Inside a pump controller, a tall power supply and a heat sink stand side by side, each screwed only to the floor. Their tops need tying together, and a cable loom that passes nearby needs support.

Datum: x from the case's centre line; z up from the tops of both units, which are level.
- M4 threads in the tops: heat sink at x 16, supply at x 63.5, in one line across the case.
- Loom: 10 thick, running front to back below the tops at x -44. Allow 1 N. It must be held by an ordinary cable tie.
- The supply weighs 2.2 kg. With the case carried on its side, half of that weight, 11 N, comes on the tie.
- The cover is at z 7.6, and screw heads must stay below it.
- 1,500 a year.

A flat strip does both jobs: 124 x 16 mm, punched from 1.21 mm DC01 steel and zinc-plated. Because the two tops are level, it needs no bend.

Beside a 4.5 mm hole the section is 11.5 x 1.21 = 13.9 mm², so 11 N gives less than 1 N/mm². The loom decides more. It hangs 60 mm beyond the heat sink's screw, and 1 N there bends the strip by about 0.15 mm, at no more than 21 N/mm² beside the screw hole. That is stiff enough.

At x -44 I punch two 4.5 mm holes side by side, with a 4 mm bar between them. The cable tie goes down one hole, round the loom and up the other, so no separate tie mount is needed. With an M4 pan head, 3.1 mm high, the stack ends 4.3 mm above the tops and leaves 3.3 mm to the cover.

CAD program (FreeCAD, mm):

```python
"""Stay."""

import FreeCAD as App
import Part
from FreeCAD import Vector

T = 1.21
M4_CLEAR = 4.5
SINK_X = 12
SINK_BASE = 8
CONVERTER_AT = (75.5, 170)
CONVERTER_SCREWS = (24, 210)
STAY_X = (-54, 70)
STAY_W = 16
STAY_TIE = -44
STAY_SCREWS = [(SINK_X + SINK_BASE / 2, 0), (CONVERTER_AT[0] - CONVERTER_SCREWS[0] / 2, 0)]
TIE_BAR = 4


def abreast(pitch):
    return [(-pitch / 2, 0), (pitch / 2, 0)]


def holes(d, points):
    return [Part.makeCylinder(d / 2, T + 2, Vector(x, y, -1)) for x, y in points]


stay = Part.makeBox(STAY_X[1] - STAY_X[0], STAY_W, T, Vector(STAY_X[0], -STAY_W / 2, 0))
stay = stay.cut(holes(M4_CLEAR, STAY_SCREWS))
tie_holes = [(STAY_TIE + x, y) for x, y in abreast(TIE_BAR + M4_CLEAR)]
stay = stay.cut(holes(M4_CLEAR, tie_holes))

result = stay
Part.show(result)
```
